This is the round cover over the power button of a window robot, in plain view on top. Zero is the button's axis, at the top of the shell's land; z is up and -x points to the robot's middle.

- Shell: land 74 mm outside, bore 69, 3 deep, with a 4 wide slot at -x out to radius 35.7.
- Trim ring round the cover: bore 78, top at z 1.8. The cover ends flush with it.
- Button bezel: 18 across, on the axis, with a 19.8 flange below the cover.
- Infrared window: a teardrop round radius 7.3 at x 23.7 and radius 4.4 at x 15.6, also flanged below.
- Circuit board, 1.6 thick: upper face at z -4.8, with 2.2 x 6.5 screws from below at (-13.5, 0) and (11, ±11.5).

A thumb presses the board's switch with about 4 N. Expect sun and spray. We need 50,000 a year.

The panel has to line up four neighbours and look like part of the shell. I mould it in white ABS, parted at the underside, so the visible face has no parting line across it.

The plate is 77.2 mm across and 1.8 thick. That brings it flush with the trim ring and leaves a 0.4 gap all round. A skirt 2 deep and 1.1 thick drops into the land's bore with 0.15 clearance and centres the panel for gluing. A 3.7 wide key on the skirt enters the slot, so the teardrop can't end up turned.

Both openings are 0.1 larger all round than their inserts, whose flanges are bonded from behind.

Three posts, 4.6 across at the root, reach down 4.8 to the board. Their screw holes are 5.5 deep: the screw enters 4.9, and 1.1 of plate stays closed above it.

The model, in FreeCAD:

```python
"""Button panel. Here z = 0 is the glass, 61.2 below the brief's zero; x and y are the brief's."""

import math
import FreeCAD as App
import Part
from FreeCAD import Vector

HEIGHT = 63
DRAFT = 1
SMALL_BOSS_D = 4.6
SMALL_PILOT_D = 1.7
SMALL_DEPTH = 5.5


def polar(r, angle, centre=(0, 0)):
    return centre[0] + r * math.cos(math.radians(angle)), centre[1] + r * math.sin(math.radians(angle))


PANEL_R = 38.6
PANEL_T = 1.8
RING_Z = 60
OPENING_R = 34.5
KEY_W = 4
PANEL_Z = HEIGHT - PANEL_T
BEZEL_D = 18
DROP_HEAD, DROP_TAIL = (23.7, 7.3), (15.6, 4.4)  # place and radius of the teardrop's two ends
BOARD_T = 1.6
BUTTON_BOARD_Z = 54.8
BUTTON_SCREWS = [(-13.5, 0), (11, 11.5), (11, -11.5)]


def cone(x, y, d, z0, z1, draft=DRAFT):
    """A round boss or core pin, d across at z0, that narrows toward z1."""
    h = abs(z1 - z0)
    return Part.makeCone(d / 2, d / 2 - h * math.tan(math.radians(draft)), h, Vector(x, y, z0), Vector(0, 0, z1 - z0))


def posts(places, d, z0, z1, draft=DRAFT):
    return [cone(x, y, d, z0, z1, draft) for x, y in places]


def pilots(places, d, z0, z1):
    """Cored holes for tapping screws, d across near their middle."""
    return posts(places, d + 0.08, z0, z1, 0.55)


def make_cord_panel():
    skirt = OPENING_R - 0.15
    foot = RING_Z - 0.8
    depth = PANEL_Z - foot
    plate = Part.makeCylinder(PANEL_R, PANEL_T, Vector(0, 0, PANEL_Z))
    ring = Part.makeCylinder(skirt, depth, Vector(0, 0, foot))
    ring = ring.cut(Part.makeCylinder(skirt - 1.1, depth, Vector(0, 0, foot)))
    key = Part.makeBox(1.6, KEY_W - 0.3, depth, Vector(-skirt - 1.1, 0.15 - KEY_W / 2, foot))
    return plate.multiFuse([ring, key]).removeSplitter()


def teardrop(z, grow=0):
    (head_x, head_r), (tail_x, tail_r) = DROP_HEAD, DROP_TAIL
    side = 90 + math.degrees(math.asin((head_r - tail_r) / (head_x - tail_x)))
    head = [Vector(*polar(head_r + grow, a, (head_x, 0)), z) for a in (-side, 0, side)]
    tail = [Vector(*polar(tail_r + grow, a, (tail_x, 0)), z) for a in (side, 180, -side)]
    return Part.Face(Part.Wire([
        Part.Arc(*head).toShape(),
        Part.LineSegment(head[2], tail[0]).toShape(),
        Part.Arc(*tail).toShape(),
        Part.LineSegment(tail[2], head[0]).toShape(),
    ]))


panel = make_cord_panel()
panel = panel.cut(Part.makeCylinder((BEZEL_D + 0.2) / 2, PANEL_T, Vector(0, 0, PANEL_Z)))
panel = panel.cut(teardrop(PANEL_Z, 0.1).extrude(Vector(0, 0, PANEL_T)))
panel = panel.multiFuse(posts(BUTTON_SCREWS, SMALL_BOSS_D, PANEL_Z, BUTTON_BOARD_Z + BOARD_T))
panel = panel.cut(pilots(BUTTON_SCREWS, SMALL_PILOT_D, BUTTON_BOARD_Z + BOARD_T, BUTTON_BOARD_Z + BOARD_T + SMALL_DEPTH))

result = panel.removeSplitter()
Part.show(result)
```
